Front end of an 80 mm servo motor: it bolts to the machine and holds the front bearing. Distances run back from the mounting face, on the shaft's axis. Seen from the rear, x runs right and y up, and angles turn from x toward y.

- Machine: 80 mm square face, pilot 70 h7 by 3 on the finished motor, four M6 screws on a 90 circle.
- Bearing 20 x 47 x 14, front face 1 ahead of the mounting face. A rotor 37.6 across enters from the front.
- The bearing's retaining plate, 64.6 across, bears on the outer ring; its rim reaches back to 3 and needs 0.3 free behind it, so that the screws clamp the bearing. Three M3 screws on a 58 circle, one at the top.
- Frame, 79 wide with 51 arms, starts at 15. Its bore of 73 is shrunk on 0.1 tight and spreads the pilot by 0.01.
- Stator starts at 22; coil ends reach forward to 16.5, within 66.2 diameter.
- Four M4 tie bolts at (-21.5, 35) and quarter turns, 6 deep; one 3 mm pin at radius 39.5, 239°, 5 deep.
- Bearing load 597 N across, 207 N forward; 100 °C.
- 30,000 a year.

The shape is full of pockets and 30,000 a year pay for a die, so this is an A380 die casting with stock where it is turned. Face, pilot, plate recess and bearing seat are turned in one chucking, so the pilot runs true to the bearing. The pilot is cut to 69.966 to 69.986, as the frame will spread it by 0.01.

The bearing stops on a shoulder at 13 mm, open to 41 so that the rotor passes. The wall round its seat is 3.7 mm at the thinnest. Six pockets behind the plate keep the walls even, and every other rib between them is 6 mm wide and holds a plate screw.

At the rear a spigot of 73.1 runs from 15 to 22 mm: the frame grips it and the stator stops on its end. Inside, it is open to 68.6 for the coil ends. The M6 holes are cored with draft, 7 mm at the narrow end, and need no drilling.

The part in build123d (millimetres):

```python
"""Front flange."""

import math
from build123d import *

FLANGE, FLANGE_T, FLANGE_R = 80, 8, 8
PILOT_D, PILOT_H, RECESS_D, RECESS_Z = 70, 3, 66, 3.3
BOLT_CIRCLE, BOLT_HOLE, BOLT_DRAFT = 90, 7, 2.5
PILOT_FIT = (-0.034, -0.014)  # as turned: the shrunk frame spreads it by 0.01, to 70 h7 on the finished motor
SEAT_FIT = (0, 0.016)
BODY, ARM, ARM_R, HOLLOW_R = 79, 51, 2, 5.8
FRAME_Z = 15
CAST_DRAFT = 1.5
STOCK, CORE_STOCK, LEAD_IN, EDGE = 0.5, 0.35, 0.5, 0.3
CORE_DRAFT = 3
POCKET_DRAFT = 4
M2, M3, M4, M6 = 2, 3, 4, 6
PITCH = {M2: 0.4, M3: 0.5, M4: 0.7, M6: 1}
PLATE_CIRCLE = 58
TIE_AT = (-21.5, 35)
EARTH_AT = (34.4, -20.6)
THREAD_DEPTH = {M2: 2.6, M3: 8, M4: 7, M6: 10}
RUN_OUT = {M2: 0.8, M3: 1.5, M4: 2.1, M6: 3}
DOWEL_D = 3
DOWEL_L = 10
DOWEL_R = 39.5
DOWEL_CORE = (2.7, 10)
DOWEL_ANGLE = 239
FRONT_BEARING = (20, 28.6, 47, 14, 1, 8)  # 6204-2RS C3
FRONT_BEARING_Z = -1
FRONT_SEAT_Z = FRONT_BEARING_Z + FRONT_BEARING[3]
SHOULDER_D, FRONT_BOSS_D, FRONT_BOSS_Z, WEB_Z = 41, 54, 15.5, 6.5  # the rotor passes the shoulder
ROOM_D, RIB_T, SCREW_RIB_T = 68.6, 3, 6
TIE_CORE, FREE_CORE, CELL_CORE = (3, 10.5), (4.5, 10.5), (3.3, 10)  # diameter and depth
TIE_CELL_AT, FREE_CELL_AT = (-15.4, 35.9), (14, 36.2)
PLATE_T = 1.2
STACK_Z = 22
ROTOR_SHEET, ROTOR_SHEETS = 0.5, 94
STACK = ROTOR_SHEET * ROTOR_SHEETS
STACK_MID = STACK_Z + STACK / 2
STATOR_D = 73
SHRINK_FIT = 0.1


def rise(length, degrees):
    return length * math.tan(math.radians(degrees))


def fitted(size, limits):
    return size + sum(limits) / 2


def turned(point, degrees):
    v = Vector(*point).rotate(Axis.Z, degrees)
    return v.X, v.Y


def ring_of(point, count):
    return [turned(point, 360 * k / count) for k in range(count)]


PLATE_SCREWS = ring_of((0, PLATE_CIRCLE / 2), 3)
TIE_SCREWS = ring_of(TIE_AT, 4)
FREE_LUGS, DOWEL_AT = ring_of(EARTH_AT, 4)[:3], turned((DOWEL_R, 0), DOWEL_ANGLE)
FREE_CELLS, TIE_CELLS = ring_of(FREE_CELL_AT, 4), ring_of(TIE_CELL_AT, 4)


def level(z):
    return Plane.XY.offset(z)


def cross(proud, arm_r=None):
    """The body's section, grown all round by proud."""
    with BuildSketch() as section:
        Rectangle(BODY + 2 * proud, ARM + 2 * proud)
        Rectangle(ARM + 2 * proud, BODY + 2 * proud)
        fillet(section.vertices().sort_by_distance((0, 0, 0))[:4], HOLLOW_R - proud)
        fillet(section.vertices().sort_by_distance((0, 0, 0))[-8:], arm_r or ARM_R + proud)
    return section.sketch


def drafted(sketch, amount, angle):
    """A level sketch drawn along Z, with its walls leaning in by the draft."""
    solids = []
    for face in sketch.faces():
        way = Plane(face.center(), z_dir=(0, 0, amount))
        with BuildPart() as prism:
            extrude(face, abs(amount), dir=way.z_dir)
            draft(prism.faces().sort_by(Axis.Z)[1:-1], way, angle)
        solids += prism.solids()
    return solids


def floors(builder, z):
    return builder.faces().filter_by(Plane.XY).filter_by_position(Axis.Z, z - 0.01, z + 0.01)


def half_section(*points):
    """A profile of (radius, z) points, to revolve about Z."""
    with BuildSketch(Plane.XZ) as section:
        with BuildLine():
            Polyline(*points, close=True)
        make_face()
    return section.sketch


def tapped(d, depth):
    """A blind thread from z = 0 down, with its tap drill deeper by the tap's run-out."""
    core, deep = (d - PITCH[d]) / 2, depth + RUN_OUT[d]
    with BuildPart() as hole:
        revolve(half_section((0, 0), (d / 2, 0), (d / 2, -depth), (core, -depth), (core, -deep), (0, -deep - rise(core, 20))), Axis.Z)
    return hole.part


def dowel_hole(d=DOWEL_D, deep=DOWEL_L / 2):
    """Drilled from z = 0 down, for one half of a spring pin."""
    r = d / 2
    with BuildPart() as hole:
        revolve(half_section((0, 0), (r, 0), (r, -deep), (0, -deep - rise(r, 20))), Axis.Z)
    return hole.part


def ribbed_pockets(z, inner_d, outer_d, screw_angle, screw_rib=SCREW_RIB_T):
    """Six pockets in a ring; every other rib between them carries a screw."""
    with BuildSketch(level(z)) as pockets:
        Circle(outer_d / 2)
        Circle(inner_d / 2, mode=Mode.SUBTRACT)
        for angle, width in ((screw_angle, screw_rib), (screw_angle + 60, RIB_T)):
            with PolarLocations((inner_d + outer_d) / 4, 3, angle):
                Rectangle(outer_d - inner_d, width, mode=Mode.SUBTRACT)
        fillet(pockets.vertices(), 2)
    return pockets.sketch


def flange_casting():
    """With stock on the faces that are turned."""
    with BuildPart() as casting:
        # Plate and neck
        with BuildSketch(level(-STOCK)):
            RectangleRounded(FLANGE, FLANGE, FLANGE_R)
        extrude(amount=FLANGE_T + STOCK, taper=CAST_DRAFT)
        add(drafted(level(FLANGE_T) * cross(0), FRAME_Z + STOCK - FLANGE_T, CORE_DRAFT))
        # Pilot
        with BuildSketch(level(-STOCK)):
            Circle(PILOT_D / 2 + STOCK)
        extrude(amount=-PILOT_H, taper=CORE_DRAFT)
        # Spigot for the frame, on whose end the stator stops
        with BuildSketch(level(FRAME_Z + STOCK)):
            Circle(STATOR_D / 2 + STOCK)
        extrude(amount=STACK_Z - FRAME_Z, taper=CAST_DRAFT)
        # Recess, bearing seat and shoulder, cored from the front
        front = -PILOT_H - STOCK
        for d, z in ((RECESS_D, RECESS_Z - STOCK), (FRONT_BEARING[2], FRONT_SEAT_Z - STOCK), (SHOULDER_D, FRONT_BOSS_Z)):
            with BuildSketch(level(front)):
                Circle(d / 2 - CORE_STOCK)
            extrude(amount=z - front, taper=CORE_DRAFT, mode=Mode.SUBTRACT)
            front = z
        for z in (RECESS_Z - STOCK, FRONT_SEAT_Z - STOCK):
            fillet(floors(casting, z)[0].outer_wire().edges(), STOCK)
        # Room for the coil ends and pockets round the bearing boss, cored from the rear
        with BuildSketch(level(FRONT_BOSS_Z)):
            Circle(ROOM_D / 2)
        extrude(amount=STACK_Z + STOCK - FRONT_BOSS_Z, taper=-CORE_DRAFT, mode=Mode.SUBTRACT)
        add(drafted(ribbed_pockets(FRONT_BOSS_Z, FRONT_BOSS_D, ROOM_D - 2, 90), WEB_Z - FRONT_BOSS_Z, POCKET_DRAFT), mode=Mode.SUBTRACT)
        fillet(floors(casting, WEB_Z).edges(), 1)
        # Cored lugs: four are drilled out for the tie bolts and one for the pin
        for points, (d, depth) in ((TIE_SCREWS, TIE_CORE), ([DOWEL_AT], DOWEL_CORE), (FREE_LUGS, FREE_CORE), (FREE_CELLS + TIE_CELLS, CELL_CORE)):
            with BuildSketch(level(FRAME_Z + STOCK)):
                with Locations(*points):
                    Circle(d / 2)
            extrude(amount=-depth, taper=CORE_DRAFT, mode=Mode.SUBTRACT)
        # Cored bolt holes
        with BuildSketch(level(-STOCK)):
            with PolarLocations(BOLT_CIRCLE / 2, 4, 45):
                Circle(BOLT_HOLE / 2 + rise(FLANGE_T + STOCK, BOLT_DRAFT))
        extrude(amount=FLANGE_T + STOCK, taper=BOLT_DRAFT, mode=Mode.SUBTRACT)
    return casting.part


def flange_front_line():
    """(radius, z) of the flange face, pilot, recess and bearing seat, all turned in one chucking."""
    pilot, recess, seat, shoulder = fitted(PILOT_D, PILOT_FIT) / 2, RECESS_D / 2, fitted(FRONT_BEARING[2], SEAT_FIT) / 2, SHOULDER_D / 2
    return [(pilot, 0), (pilot, LEAD_IN - PILOT_H), (pilot - LEAD_IN, -PILOT_H), (recess + EDGE, -PILOT_H), (recess, EDGE - PILOT_H), (recess, RECESS_Z),
            (seat + LEAD_IN, RECESS_Z), (seat, RECESS_Z + LEAD_IN), (seat, FRONT_SEAT_Z), (shoulder, FRONT_SEAT_Z), (shoulder, FRONT_BOSS_Z)]


def flange_rear_line():
    spigot = (STATOR_D + SHRINK_FIT) / 2
    return [(spigot - LEAD_IN, STACK_Z), (spigot, STACK_Z - LEAD_IN), (spigot, FRAME_Z)]


plate_hole, tie_hole, pin_hole = tapped(M3, THREAD_DEPTH[M3] - PLATE_T), tapped(M4, THREAD_DEPTH[M4]), dowel_hole()
with BuildPart() as flange:
    add(flange_casting())
    revolve(half_section((0, -2 * PILOT_H), (FLANGE, -2 * PILOT_H), (FLANGE, 0), *flange_front_line(), (0, FRONT_BOSS_Z)), Axis.Z, mode=Mode.SUBTRACT)
    chamfer(floors(flange, 0)[0].outer_wire().edges(), EDGE)
    # Spigot and joint face
    revolve(half_section((0, STACK_Z), *flange_rear_line(), (FLANGE, FRAME_Z), (FLANGE, STACK_MID), (0, STACK_MID)), Axis.Z, mode=Mode.SUBTRACT)
    # Threads for the plate screws and the tie bolts
    with Locations(*[(x, y, RECESS_Z) for x, y in PLATE_SCREWS]):
        add(plate_hole, rotation=(180, 0, 0), mode=Mode.SUBTRACT)
    with Locations(*[(x, y, FRAME_Z) for x, y in TIE_SCREWS]):
        add(tie_hole, mode=Mode.SUBTRACT)
    # Hole for the pin that clocks the frame
    with Locations((*DOWEL_AT, FRAME_Z)):
        add(pin_hole, mode=Mode.SUBTRACT)

result = flange.part
```
